Three identical blades, one above the other, open and shut the air through a register. That makes 900,000 a year, so cost counts.

Taken with the blade shut; heights and depths are from its own axle.
- Bearings: 3.4 mm holes in 1.2 mm plates, inner faces 186 mm apart. Outside the right plate a lever sweeps over the axles' ends, 95.3 mm from centre.
- The next axles are 26 mm above and below. Shut blades must lap, with gaps under 0.5 mm.
- The top blade shuts forward of a seat: front surface 1.9 mm back, lower edge 7 mm up. The bottom blade shuts behind a seat: rear surface 1.9 mm back, upper edge 18.5 mm down, with a wall 21.4 mm down.
- A quarter turn opens it.
- Link bar: 9 mm wide, inner surface 90.3 mm right of centre, joined by a 3 mm rivet 11 mm down and 7.5 mm back. It can pull with 110 N; the lever that drives it meets a stop of its own 0.6 mm after the blade seats.
- Duct pressure 50 Pa; condensation; painted after assembly.

Pressing the axles out of the blade itself saves two pins on each of 900,000 blades. A U rib 3 mm wide runs the full length of the 0.5 mm DC01 sheet, and its ends go on through the plates as axles with 0.2 mm of play. The blade proper is 185.4 mm long, 0.3 mm short of each plate.

The wings are 20.5 mm down and 8.5 mm up, 29 mm in all for a pitch of 26, so neighbours lap by 3 mm. The long wing is stepped 0.6 mm further back than the short one, one thickness plus a 0.1 mm gap, and the lap lies flat. The same step suits both seats.

At the right end an ear is bent up from the long wing to reach the link rivet, with a 3.2 mm hole, and the wing is cut away to let the bar pass. Left bare, this cutaway would miss the 0.5 mm limit: on the shut blade it is up to 4.6 mm wide and leaves about 38 mm² open beside the ear. No notch that passes a 1.5 mm bar can meet the limit, so the right plate's designer is asked for a cover in front of each cutaway: a 0.5 mm steel angle, spot-welded to the plate's inner face. Its flap stands 5.1 mm in from the plate, 0.5 mm past the cutaway, with its rear surface 1.6 mm back, and runs from 5 to 17.1 mm down, or to 18.1 mm at the bottom blade. That leaves 1.9 - 1.6 = 0.3 mm to the wing, 26 - 8.5 - 17.1 = 0.4 mm to the next blade's edge and 18.5 - 18.1 = 0.4 mm to the bottom seat, all within the limit. The wing opens backward, away from the flap, and the next blade's edge swings past about 0.3 mm below it. The angle's foot ends 14 mm down, clear of the lever's pivot. The covers cost a small pressing and a weld for each blade. Until the plate has them, the cutaway misses the limit. The ear is 9 mm wide; 110 N in its own plane bends it at about 90 MPa. Its root is the weak spot: 110 N on an arm of 5.35 mm twists the 9 by 0.5 mm neck with 590 N mm, nominally 780 MPa in shear and far past the yield of DC01. On shutting, the lever's stop only limits the harm: play takes up about 0.4 of the 0.6 mm, so the ear can be bent by only about 0.2 mm. The neck is about 1.5 mm long and yields after some 0.03 mm, so the first hard push may leave the ear set by nearly 0.2 mm; later ones end at the same stop and bend it no further. A blade jammed half-way would bend its ear under the full pull. So before the die is made either the buyer must accept a bent ear after a jam, or a separate, thicker crank must take the pull to the axle rib. A shallow pressed rib stiffens the long wing. A progressive die makes the blade.

The model, in OpenSCAD, has no separate crank yet, and still has the bent-up ear:

```openscad
/*
Blade.

The origin is on the axle at mid-length. With the blade shut, x runs down (sizes in _U),
y back (_V) and z to the right (_X).
*/

$fn = 96;

BLADE_T = 0.5;
BLADE_R = 0.5;
SHORT_U = 8.5;
LONG_U = 20.5;
SHORT_V = 1.55;
LAP_GAP = 0.1;
LONG_V = SHORT_V + BLADE_T + LAP_GAP;  // the wings are stepped so that shut blades lap flat
AXLE_W = 3;  // a U rib, whose ends are the axles
AXLE_R = 0.75;
AXLE_V = 0.55;
AXLE_X = 94.8;
RIB_U = 11.5;
RIB_L = 174;
RIB_W = 4.2;
RIB_H = 1.5;
CRANK_U = 11;
CRANK_V = 7.5;
EAR_W = 9;
EAR_RELIEF = 0.8;  // the ear stands off the wing, so the linkage has no dead centre
BOX_X = 93;
END_PLAY = 0.3;
BLADE_X = BOX_X - END_PLAY;
BAR_X = 90.3;
PLAY = 0.2;
LINK_D = 3;
EAR_X = BAR_X - PLAY / 2;  // the ear's outer face

bend_x = EAR_X - BLADE_T - BLADE_R;
outer = AXLE_W / 2;  // half widths of the U rib
inner = AXLE_W / 2 - BLADE_T;
blade_ro = BLADE_R + BLADE_T;  // outside radii of the bends
axle_ro = AXLE_R + BLADE_T;
eps = 0.01;

// points of a quarter turn about c, from angle a to angle b
function bend(c, r, a, b) =
    let (n = $fn / 4)
    [for (i = [0:n]) let (t = a + (b - a) * i / n) c + r * [cos(t), sin(t)]];

module profile() {
    short_bend = [-outer - BLADE_R, SHORT_V - BLADE_T / 2 - BLADE_R];
    long_bend = [outer + BLADE_R, LONG_V + BLADE_T / 2 - blade_ro];
    axle_left = [-inner + AXLE_R, -inner + AXLE_R];
    axle_right = [inner - AXLE_R, -inner + AXLE_R];

    polygon(concat(
        [[-SHORT_U, SHORT_V + BLADE_T / 2]],
        bend(short_bend, blade_ro, 90, 0),
        bend(axle_left, AXLE_R, 180, 270),
        bend(axle_right, AXLE_R, 270, 360),
        bend(long_bend, blade_ro, 180, 90),
        [[LONG_U, LONG_V + BLADE_T / 2], [LONG_U, LONG_V - BLADE_T / 2]],
        bend(long_bend, BLADE_R, 90, 180),
        bend(axle_right, axle_ro, 360, 270),
        bend(axle_left, axle_ro, 270, 180),
        bend(short_bend, BLADE_R, 0, 90),
        [[-SHORT_U, SHORT_V - BLADE_T / 2]]
    ));
}

module wings() {
    difference() {
        linear_extrude(2 * AXLE_X, center = true) profile();

        // the rib runs on as the axles
        for (side = [-1, 1])
            translate([0, AXLE_V + CRANK_V / 2, side * AXLE_X])
                cube([2 * (LONG_U + eps), CRANK_V, 2 * (AXLE_X - BLADE_X)], center = true);

        // room for the link bar; on the shut blade it needs the cover asked for on the right plate
        translate([CRANK_U - EAR_W / 2 - EAR_RELIEF, 0, bend_x - EAR_RELIEF])
            cube([LONG_U, CRANK_V, EAR_W]);
    }
}

module ear() {
    ear_bend = [LONG_V + BLADE_T / 2 + BLADE_R, bend_x];
    root_x = bend_x - EAR_RELIEF - eps;
    end_v = CRANK_V + EAR_W / 2 + eps;

    intersection() {
        // the bent sheet, seen along x
        translate([CRANK_U, 0, 0])
            rotate([90, 0, 90])
                linear_extrude(EAR_W + 2 * eps, center = true)
                    polygon(concat(
                        [[LONG_V - BLADE_T / 2, root_x]],
                        bend(ear_bend, blade_ro, 180, 90),
                        [[end_v, EAR_X], [end_v, EAR_X - BLADE_T]],
                        bend(ear_bend, BLADE_R, 90, 180),
                        [[LONG_V + BLADE_T / 2, root_x]]
                    ));

        // its outline with the round end and the pin hole, seen along z
        translate([CRANK_U, 0, 0])
            linear_extrude(AXLE_X)
                difference() {
                    hull() {
                        translate([-EAR_W / 2, 0]) square([EAR_W, CRANK_V]);
                        translate([0, CRANK_V]) circle(d = EAR_W);
                    }
                    translate([0, CRANK_V]) circle(d = LINK_D + PLAY);
                }
    }
}

// The stiffening rib's tapered slot, from the depth v forward.
module rib(v) {
    hull()
        for (side = [-1, 1])
            translate([RIB_U, v + eps, side * (RIB_L - RIB_W) / 2])
                rotate([90, 0, 0])
                    cylinder(h = RIB_H + eps, r1 = RIB_W / 2 + eps, r2 = RIB_W / 2 - RIB_H);
}

difference() {
    union() {
        wings();
        ear();
        rib(LONG_V - BLADE_T / 2);
    }
    rib(LONG_V + BLADE_T / 2);
}
```
